- A thumb screw that clamps a 44 mm telescope tube inside a hoop, tightened by bare or gloved fingers.
- Needed: 3,000 a year, two per telescope.
- Hoop: 54 mm outside, 44.2 mm bore, 10 mm wide, with a radial M4 x 0.7 hole through its wall at mid-width.
- A soft tip is pressed into the screw's inner end. It has a 2.1 mm stem, 4 mm long, and a head 0.6 mm thick that touches the tube.
- Neighbour: a turning grip, 59.5 mm across on the same axis, comes within 1.5 mm of the hoop's front face. Fingers must reach the screw past it.
- Force wanted on the tube: 250 N, from about 0.2 N m at the fingers.
- It may take a 50 N sideways knock at its outer end.
- Night dew, -20 to +40 °C.

Fingers need a knob clear of the grip, whose crest is 29.75 mm from the axis. With the tip on the tube, the screw's end lies at 22.6 mm. A 10 mm shank therefore puts the knob's underside at 32.6 mm, almost 3 mm outside the grip. The knob is 9 mm across, so it stays within the hoop's 10 mm width. It is 8 mm long, with 40 straight knurl teeth.

The inner end has a 2 mm hole, 4 mm deep, for the tip's stem. The M4 thread leaves over 0.5 mm of wall round it.

A 1.5 mm relief under the knob lets the thread finish cleanly. The knock bends the screw most at the hoop's face, 40.6 - 27 = 13.6 mm from the outer end. On the 3.1 mm thread root it gives 50 x 13.6/2.9 = 230 MPa, below the roughly 310 MPa yield of half-hard C360 brass.

That brass turns quickly from knurled rod, and nickel plating keeps it bright in dew.

CAD program (FreeCAD, mm):

```python
"""Ring screw."""

import FreeCAD as App
import Part
from FreeCAD import Vector

EDGE = 0.25
KNURL_DEPTH = 0.2
CLAMP_THREAD_D = 4
CLAMP_THREAD_END = 10
CLAMP_THREAD_PITCH = 0.7
CLAMP_THREAD_RELIEF = 1.5
CLAMP_KNOB_D = 9
CLAMP_KNOB_L = 8
CLAMP_TEETH = 40
TIP_HOLE = 2
TIP_DEPTH = 4

relief_d = CLAMP_THREAD_D - 1.6 * CLAMP_THREAD_PITCH

# Threaded shank with its tip hole and the relief at the shoulder
thread_l = CLAMP_THREAD_END - CLAMP_THREAD_RELIEF
shank = Part.makeCylinder(CLAMP_THREAD_D / 2, thread_l)
tip_edges = [
    e for e in shank.Edges
    if isinstance(e.Curve, Part.Circle) and e.Curve.Center.z < EDGE
]
shank = shank.makeChamfer(EDGE, tip_edges)
shank = shank.fuse(
    Part.makeCylinder(relief_d / 2, CLAMP_THREAD_RELIEF, Vector(0, 0, thread_l))
)
shank = shank.cut(Part.makeCylinder(TIP_HOLE / 2, TIP_DEPTH))

# Straight-knurled knob
knob_r = CLAMP_KNOB_D / 2
groove = Part.Face(Part.makePolygon([
    Vector(knob_r + KNURL_DEPTH, 0, CLAMP_THREAD_END),
    Vector(knob_r, KNURL_DEPTH, CLAMP_THREAD_END),
    Vector(knob_r - KNURL_DEPTH, 0, CLAMP_THREAD_END),
    Vector(knob_r, -KNURL_DEPTH, CLAMP_THREAD_END),
    Vector(knob_r + KNURL_DEPTH, 0, CLAMP_THREAD_END),
])).extrude(Vector(0, 0, CLAMP_KNOB_L))
knurl = [
    groove.rotated(Vector(0, 0, 0), Vector(0, 0, 1), i * 360 / CLAMP_TEETH)
    for i in range(CLAMP_TEETH)
]
knob = Part.makeCylinder(knob_r, CLAMP_KNOB_L, Vector(0, 0, CLAMP_THREAD_END))
rim_edges = [e for e in knob.Edges if isinstance(e.Curve, Part.Circle)]
knob = knob.makeChamfer(EDGE, rim_edges).cut(knurl)

result = shank.fuse(knob).removeSplitter()
Part.show(result)
```
